The overload trip of a breaker pole is set by tilting its bimetal strip, and this part both carries the strip and lets it tilt. It hangs under a copper bracket 8 mm wide and passes 5 A from strip to bracket. Take the bracket's underside and the axis of an M2 x 6 setting screw as datums. The bracket starts 2.4 mm ahead of the screw. The strip, 6 mm wide, has its upper face 4.75 mm below the bracket; its foot also starts 2.4 mm ahead of the screw, and its free end is 39.4 mm ahead. The screw comes from above and can only push, yet the setting must move both ways and must not drift through creep of plastic. The strip's heater reaches about 115 °C and begins 8.4 mm ahead of the screw. The case leaves 14 mm across. Behind the screw its rim slants: it stands 3.2 mm behind the screw's axis at the level of the bracket's underside, and 2.6 mm behind it at the level of the strip's upper face. A year's production takes 400,000.

A screw that only pushes can set both ways if it works against a spring, so the holder is a sprung U lying on its side. It is stamped from half-hard stainless 304, 0.6 mm thick and 10 mm wide, which stays springy at 115 °C and draws far less heat from the strip than copper would.

The upper leaf is soldered under the bracket, and the strip's foot is welded under the lower one. The web joins them 7 mm ahead of the screw at its outer face, short of the heater. The U is bent further closed than it sits, so it follows the screw when that is backed off.

Behind the bracket's end the upper leaf has a collar 0.6 mm high, which doubles the thread to 1.2 mm, or three M2 pitches. The screw presses on the lower leaf 6.7 mm behind the web's middle. If the strip tilts about the web, one turn of 0.4 mm moves its free end by about 0.4 x 32.7 / 6.7 = 2 mm. The upper leaf also has a 1.6 mm pilot hole.

CAD program (OpenSCAD, mm):

```openscad
// Bimetal holder, drawn as it sits against the screw; unloaded, the U is further closed.
// X points ahead and Y up. The screw's axis is at x = 1.2, z = 0, and the bracket's underside at y = 25.55.

$fn = 96;

STRIP_W = 10;
TONGUE_T = 1.2;
BIMETAL_T = 0.8;
BIMETAL_Y = 20.4;
BIMETAL_ROOT = 7;
BRACKET_LEG = 26.15;
ADJUSTER = 1.2;
ADJUSTER_D = 2;
PILOT_D = 1.6;
HOLDER_T = 0.6;
COLLAR = 0.6;
HOLDER_LOW = BIMETAL_Y + (BIMETAL_T + HOLDER_T) / 2;
HOLDER_HIGH = BRACKET_LEG - (TONGUE_T + HOLDER_T) / 2;
HOLDER_WEB = BIMETAL_ROOT + 1.5 * HOLDER_T;
HOLDER_HIGH_END = -1.4;
HOLDER_LOW_END = -0.6;
HOLDER_PILOT = 5;
BEND_R = 1.5 * HOLDER_T;  // at the centre line
eps = 0.01;

// Area within the bent centre line, grown by d, from x = left to the web.
module bend_area(d, left) {
    hull() {
        for (y = [HOLDER_LOW + BEND_R, HOLDER_HIGH - BEND_R])
            translate([HOLDER_WEB - BEND_R, y])
                circle(r = BEND_R + d);
        translate([left, HOLDER_LOW - d])
            square([1, HOLDER_HIGH - HOLDER_LOW + 2 * d]);
    }
}

// Strip bent along a centre line.
module strip() {
    linear_extrude(height = STRIP_W, center = true)
        difference() {
            bend_area(HOLDER_T / 2, HOLDER_HIGH_END);
            bend_area(-HOLDER_T / 2, HOLDER_HIGH_END - eps);
            // the low leg is shorter
            translate([HOLDER_HIGH_END - eps, HOLDER_LOW - HOLDER_T / 2 - eps])
                square([HOLDER_LOW_END - HOLDER_HIGH_END + eps, HOLDER_T + 2 * eps]);
        }
}

module pilot_hole() {
    translate([HOLDER_PILOT, HOLDER_HIGH, 0])
        rotate([-90, 0, 0])
            cylinder(d = PILOT_D, h = 2, center = true);
}

difference() {
    union() {
        strip();
        // collar around the adjuster
        translate([ADJUSTER, HOLDER_HIGH, 0])
            rotate([-90, 0, 0])
                cylinder(d = ADJUSTER_D + HOLDER_T, h = HOLDER_T / 2 + COLLAR);
    }
    pilot_hole();
    translate([ADJUSTER, HOLDER_HIGH - HOLDER_T / 2 - eps, 0])
        rotate([-90, 0, 0])
            cylinder(d = ADJUSTER_D, h = HOLDER_T + COLLAR + 2 * eps);
}
```
